In a two-stage hub gearbox this piece joins the first stage's carrier to the second stage's planets and passes 48 N m, often reversing. With stations from the wheel's middle, three planets of 25 teeth, module 1.75 and 15.8 mm wide, are centred at 0 and 39.375 mm from the axis; a 30 × 42 × 7 bearing supports the piece from 10.5 mm; the carrier's hub follows from 17.5 to 29 mm and will be cut to suit whatever joint you choose, provided it can't work loose; and a faster shaft of 17.6 mm runs right through the middle. Make it for 500 gearboxes a year.

The planets' distance gives 2 × 39.375/1.75 − 25 = 20 teeth. They are 17 mm long, a little more than the planets, and hobbed in 16MnCr5, which is then case hardened.

Behind them the piece steps down to a ground seat of 30.01 mm. That is just below the tooth roots at 30.6 mm, so the seat is fully round. It holds the bearing, and its last 4 mm also centre the carrier.

A key would leave play that reversing torque hammers out. The end is a milled hexagon, 24.07 mm across flats, meant to be pressed into a 24 mm socket. It is 7 mm long and enters before the round seat grips, so the carrier finds its angle first.

The 18.5 mm bore leaves 0.45 mm round the shaft. The thinnest wall, under the hexagon's flats, is 2.8 mm, and torsion there is about 48,000/1,756 = 27 MPa.

The model, in CadQuery:

```python
"""Second sun."""

from math import atan2, cos, degrees, hypot, pi, radians, sin, sqrt, tan
import cadquery as cq

EDGE = 0.5  # chamfer of turned edges
SEAT = 0.01  # goes on a shaft under a bearing: k5
PRESSURE_ANGLE = 20
SUN_2 = (1.75, 20, 0, 0.07)
CARRIER_BEARING = (30, 42, 7)
TEETH_HALF = 8.5
CARRIER_BEARING_X = 10.5
HEXAGON, HEXAGON_X = 24, 22  # the carrier drives the second sun by it; it has found its socket 3 mm before the seat grips
SUN_HEXAGON = HEXAGON + 0.07  # pressed into its socket, so that the reversing torque can't work the carrier loose
SUN_OUTSIDE = [(38.5, -TEETH_HALF), (33.5, TEETH_HALF, 0.3), (CARRIER_BEARING[0] + SEAT, CARRIER_BEARING_X), (27, HEXAGON_X - 0.2, 1.5), 28.8]
SUN_INSIDE = [(18.5, -TEETH_HALF), SUN_OUTSIDE[-1]]


def polar(r, angle):
    return r * cos(radians(angle)), r * sin(radians(angle))


def contour(steps, inside=False):
    """(radius, z) along a stepped cylinder: (diameter, start[, chamfer]) for each step, then the end. Outer corners are chamfered."""
    rows, way, points = steps[:-1], -1 if inside else 1, []
    for k, (d, start, *edge) in enumerate(rows):
        end, ends = rows[k + 1][1] if k + 1 < len(rows) else steps[-1], []
        for other, z, along in ((k - 1, start, 1), (k + 1, end, -1)):
            drop = way * (d - rows[other][0]) / 2 if 0 <= other < len(rows) else 10
            size = min(edge[0] if edge else EDGE, 0.6 * drop)
            ends += [(d / 2 - way * size, z), (d / 2, z + along * size)][::along] if size > 0 else [(d / 2, z)]
        points += ends
    return points


def section(outside, inside):
    """Half section of a turned piece, to be revolved about Z."""
    return cq.Workplane("XZ").polyline(contour(outside) + contour(inside, True)[::-1]).close()


def flank(gear, low, high, count=6):
    """(radius, half the tooth's angle) up an involute flank."""
    module, teeth, shift, backlash = gear
    alpha, pitch_r = radians(PRESSURE_ANGLE), module * teeth / 2
    base_r = pitch_r * cos(alpha)
    at_base = (module * (pi / 2 + 2 * shift * tan(alpha)) - backlash) / (2 * pitch_r) + tan(alpha) - alpha
    first, last = (sqrt(max(r / base_r, 1) ** 2 - 1) for r in (low, high))
    rolls = [sqrt(first ** 2 + (last ** 2 - first ** 2) * k / (count - 1)) for k in range(count)]
    return [(base_r * hypot(1, t), degrees(at_base - t + atan2(t, 1))) for t in rolls]


def gear_radii(gear):
    """Root and tip radius."""
    module, teeth, shift, _ = gear
    return module * (teeth / 2 + shift - 1.25), module * (teeth / 2 + shift + 1)


def toothed(gear, z):
    """Outline of an involute gear at height z, one tooth on +X."""
    teeth, (root, tip) = gear[1], gear_radii(gear)
    side = flank(gear, root, tip)
    foot, step = side[0][1], 360 / teeth
    outline = cq.Workplane("XY", origin=(0, 0, z)).moveTo(*polar(root, -foot))
    for k in range(teeth):
        at = step * k
        rising = [polar(r, at - a) for r, a in side]
        falling = [polar(r, at + a) for r, a in reversed(side)]
        outline = (
            outline.lineTo(*rising[0])
            .spline(rising[1:], includeCurrent=True)
            .threePointArc(polar(tip, at), falling[0])
            .spline(falling[1:], includeCurrent=True)
            .lineTo(*polar(root, at + foot))
            .threePointArc(polar(root, at + step / 2), polar(root, at + step - foot))
        )
    return outline.close()


sun = section(SUN_OUTSIDE, SUN_INSIDE).revolve(360, (0, 0, 0), (0, 1, 0))
sun = sun.intersect(toothed(SUN_2, -TEETH_HALF).extrude(SUN_OUTSIDE[-1] + TEETH_HALF))
around_hexagon = (
    cq.Workplane("XY", origin=(0, 0, SUN_OUTSIDE[-2][1]))
    .circle(CARRIER_BEARING[0])
    .polygon(6, SUN_HEXAGON / cos(radians(30)))
    .extrude(10)
)

result = sun.cut(around_hexagon)
```
